At the front of each track beam, a sliding fork holds the idler and a screw tensions the track. This part guides the fork and takes the screw. The datum is the track's middle plane and the ground.

- Beam end: tube 40 wide, height 68 to 168, wall 4.
- Fork shank: 30 x 50 mm outside, centred at height 138; it slides freely through the part into the beam.
- Tension screw: M16, on the middle plane at 192. It presses the part toward the beam with up to 9.6 kN.
- The fork's face stands 50 mm in front of the beam's end and must be able to come back at least 25.
- Track horns pass below at up to 57, and above no lower than 220.
- Stones, mud, water. 120 a year.

The screw sits 24 mm above the beam, so its push bends the plate over the beam's end. The weakest place is at the top of the shank's opening, where two strips 14.4 mm wide remain. There 9.6 kN x 28.4 mm = 273 N m gives about 142 MPa in 20 mm plate. At 12 mm it would be 395, well past yield. Twenty also leaves the fork 30 mm of travel and gives the M16 a long thread in the plate itself.

It is S235, laser-cut and then tapped, and welded to the beam. The opening is 31.2 x 51.2 mm, 0.6 of play a side, enough for a painted shank to slide.

Beside the shank the plate is 60 wide. Its foot narrows to the beam's 40 and ends flush with the beam's underside, 11 mm above the horns. The crown tapers to 28 at height 210, under the upper run.

The part in OpenSCAD (millimetres):

```openscad
// Guide plate. Closes the beam's front and guides the fork's shank; the jack screw runs in its crown. Its foot is flush with the beam, clear of the horns.
// Drawn flat: x = 0 is the track's middle plane, y is the height above the ground, and z runs forward from the beam's end.

$fn = 96;

BEAM_W = 40;
BEAM_H = 100;
BEAM_R = 6;
BEAM_Z = 118;
FORK_TOP = 210;
CROWN_W = 28;
SHANK_W = 30;
SHANK_H = 50;
SHANK_R = 4.5;
SHANK_Z = 138;
GUIDE_W = 60;
GUIDE_T = 20;
GUIDE_PLAY = 1.2;
TENSION_Z = 192;
eps = 0.1;

low = BEAM_Z - BEAM_H / 2;
waist = SHANK_Z - SHANK_H / 2 - 8;
half = [
    [BEAM_W / 2, low],
    [BEAM_W / 2, waist - 12],
    [GUIDE_W / 2, waist],
    [GUIDE_W / 2, BEAM_Z + BEAM_H / 2 + 6],
    [CROWN_W / 2, FORK_TOP]
];

module rounded_rectangle(w, h, r) {
    offset(r = r)
        square([w - 2 * r, h - 2 * r], center = true);
}

module outline() {
    // Inner corners, then outer corners
    offset(r = -BEAM_R) offset(delta = BEAM_R)
        offset(r = BEAM_R) offset(delta = -BEAM_R)
            polygon(concat(
                half,
                [for (i = [len(half) - 1 : -1 : 0]) [-half[i][0], half[i][1]]]
            ));
}

module plate() {
    difference() {
        linear_extrude(GUIDE_T)
            difference() {
                outline();
                translate([0, SHANK_Z])
                    rounded_rectangle(SHANK_W + GUIDE_PLAY, SHANK_H + GUIDE_PLAY, SHANK_R);
            }
        translate([0, TENSION_Z, -eps])
            cylinder(h = GUIDE_T + 2 * eps, r = 16 / 2);  // M16
    }
}

plate();
```
